The quadcopter's radio receiver has two thin wire aerials. Each must lie straight behind one of the body's front cheeks, away from metal, and your holder keeps it there.

Take the datum midway between the holder's two screws, on the cheek's inner face. The screws are 2.9 mm tapping screws, 9.5 mm long, 44 mm to each side; they come from outside through 3.4 mm of shell. The aerial is 1.2 mm thick. It runs parallel to the line of the screws, 9 mm behind the face, from 14 mm on the rear side to 36 mm on the front side. It is threaded in by hand.

There is no load beyond vibration. The holder must not disturb the radio signal. Make 40 a year.

It has to be an insulator, it carries nothing, and only 40 are needed, so I print it in PA12 and leave it as built.

The body is a bar of 96 × 8 × 7 mm. The screws reach 9.5 − 3.4 = 6.1 mm into it, which the 7 mm depth takes, in 2.3 mm pilot holes. Between the ends the bar is cut back to a 2.5 mm web, so only the two end blocks touch the cheek and a slightly uneven shell does not rock it.

Three small eyes stand on the back of the web, at −8, 8 and 24 mm, with their bores 9 mm behind the face. That spreads them over the aerial's length. Each is 4 mm long with a 2 mm bore, loose enough to thread a 1.2 mm wire through all three. That leaves 0.8 mm of play, so the eyes keep the aerial straight but do not stop it from sliding lengthwise under vibration, and 14 mm back its tip is out of the front eye. So I have it fixed at the rear eye, once it is threaded and its tip stands 36 mm forward, with a bead of neutral-cure silicone that fills the bore and laps over both ends of the eye. Let it cure before flight. The bead is an insulator too, and it can be cut away to change the aerial.

The part in build123d (millimetres):

```python
"""Aerial holder."""

from collections import namedtuple
from build123d import *

SIDES = (-1, 1)
DOWN = (0, 0, -1)
LEFT = (1, 0, 0)
LOW = (Align.CENTER, Align.CENTER, Align.MIN)
PILOT = 2.3  # for 2.9 tapping screws in nylon
CHEEK_SCREW_PITCH = 88
AERIAL_BAR, AERIAL_EYES, AERIAL_OFF = (96, 8, 7), (-8, 8, 24), 9
Bore = namedtuple("Bore", "at along d depth tap tap_depth ream sink", defaults=(0, 0, 0, 0))


def facing(at, way):
    """A place whose z points along way."""
    return Location(Plane(Vector(at), z_dir=Vector(way)))


def rod(at, way, d, length, mode=Mode.ADD):
    with Locations(facing(at, way)):
        Cylinder(d / 2, length, align=LOW, mode=mode)


def slab(xs, ys, zs, mode=Mode.ADD):
    with Locations([(sum(xs) / 2, sum(ys) / 2, sum(zs) / 2)]):
        Box(*(abs(b - a) for a, b in (xs, ys, zs)), mode=mode)


def drill(bores):
    for bore in bores:
        start = Vector(bore.at) - Vector(bore.along)
        rod(start, bore.along, bore.ream or bore.d, bore.depth + 1, Mode.SUBTRACT)
        if bore.tap:
            rod(start, bore.along, bore.tap, bore.tap_depth + 1, Mode.SUBTRACT)
        if bore.sink:
            with Locations(facing(bore.at, bore.along)):
                Cone(bore.sink / 2, 0, bore.sink / 2, align=LOW, mode=Mode.SUBTRACT)


with BuildPart() as holder:
    Box(*AERIAL_BAR, align=(Align.CENTER, Align.CENTER, Align.MAX))
    slab((-CHEEK_SCREW_PITCH / 2 + 4, CHEEK_SCREW_PITCH / 2 - 4), (-AERIAL_BAR[1], AERIAL_BAR[1]), (-AERIAL_BAR[2] + 2.5, 0), Mode.SUBTRACT)
    for x in AERIAL_EYES:  # once threaded, the aerial is fixed in the first, the rear one, with silicone
        rod((x - 2, 0, -AERIAL_OFF), LEFT, 5.5, 4)
        rod((x - 2, 0, -AERIAL_OFF), LEFT, 2, 4, Mode.SUBTRACT)
    drill([Bore((s * CHEEK_SCREW_PITCH / 2, 0, 0), DOWN, PILOT, AERIAL_BAR[2]) for s in SIDES])

result = holder.part
```
